This gear drives a large medical gantry from a gearmotor.

Positions run rearward from the rear face of the drum's rim.

- Ring gear: module 6, 300 teeth, 20° pressure angle, from 0 to 50. Reduction 15:1, centre distance 960.
- The rim itself reaches a radius of 950, so nothing on this shaft may touch its face at 0.
- Motor bracket: front face at 80. The shaft comes forward out of it.
- Shaft: Ø45 with a 14 mm parallel key.
- Torque: 373 N m rated and 733 N m peak, both ways, at up to 15 rpm.
- The gear must not creep along the shaft or work loose under reversing load.
- Greased, indoors; 300 a year.

Ratio and module settle the teeth: 20 of module 6, on a pitch diameter of 120. The gear is 55 wide and sits from 3 to 58. It clears the rim by 3 and meshes over 47 mm of the ring.

At peak torque the tooth force is 733 / 0.06 = 12.2 kN. Bending at the root is then 12,200 / (47 × 6 × 0.32) = 135 MPa, which C45 carries without hardening. The teeth are 0.3 thinner than nominal to leave backlash.

For the reversing load the bore is 44.92, shrunk onto the 45 shaft, and a keyway backs it up. The keyway lies under a tooth, with 26 mm of steel between it and the root circle. The blank is turned, broached for the key and hobbed.

CAD program (FreeCAD, mm):

```python
"""Gantry pinion. z = 0 is its rear face, at 58 behind the rim, and z runs forward to the rim."""

import FreeCAD as App
import Part
from FreeCAD import Vector
from math import acos, atan2, cos, degrees, hypot, pi, radians, sin, tan

GANTRY_MODULE = 6
PINION_TEETH = 20
PINION_W = 55
MOTOR_SHAFT_D = 45
BACKLASH = 0.05
PINION_BORES = {45: 44.92, 14: 14.04, 12: 12.04}  # the large one is shrunk on, the small ones slide on
KEYS = {45: (14, 3.8), 14: (5, 2.3), 12: (4, 1.8)}  # DIN 6885: shaft, and the keyway's width and depth


def polar(r, angle):
    return r * cos(radians(angle)), r * sin(radians(angle))


def gear_outline(module, teeth):
    """Involute teeth of 20 degrees with the hob's root fillets, the first on +x."""
    pitch_r, angle = module * teeth / 2, radians(20)
    hob_r, hob_depth, hob_land = 0.2 * module, 1.05 * module, (0.19 + BACKLASH / 2) * module

    def flank_point(r):
        roll = acos(pitch_r * cos(angle) / r)
        return r, degrees((pi / 2 - BACKLASH) / teeth + tan(angle) - angle - tan(roll) + roll)

    def root_point(slant):
        rolled, (down, aside) = hob_depth * tan(radians(slant)), polar(hob_r, slant)
        x, y = rolled + aside, pitch_r - hob_depth - down
        return hypot(x, y), degrees(pi / teeth - atan2(x, y) + (rolled - hob_land) / pitch_r)

    root = [(pitch_r - 1.25 * module, 180 / teeth), *map(root_point, (25, 50, 62, 70))]
    half_tooth = [*root, flank_point(pitch_r), flank_point(pitch_r + module)]
    edges = []
    for k in range(teeth):
        rising = [Vector(*polar(r, 360 * k / teeth - a), 0) for r, a in half_tooth]
        falling = [Vector(*polar(r, 360 * k / teeth + a), 0) for r, a in reversed(half_tooth)]
        edges += [Part.Arc(*rising[n:n + 3]).toShape() for n in range(0, len(rising) - 1, 2)]
        edges.append(Part.LineSegment(rising[-1], falling[0]).toShape())
        edges += [Part.Arc(*falling[n:n + 3]).toShape() for n in range(0, len(falling) - 1, 2)]
    return Part.Face(Part.Wire(edges))


def keyed_bore(d, key_w, key_depth, length):
    bore = Part.makeCylinder(PINION_BORES[d] / 2, length)
    keyway = Part.makeBox(d / 2 + key_depth, key_w, length, Vector(0, -key_w / 2, 0))
    return bore, keyway


module = GANTRY_MODULE
width = PINION_W
shaft_d = MOTOR_SHAFT_D

result = gear_outline(module, PINION_TEETH).extrude(Vector(0, 0, width))
for tool in keyed_bore(shaft_d, *KEYS[shaft_d], width):
    result = result.cut(tool)

Part.show(result)
```
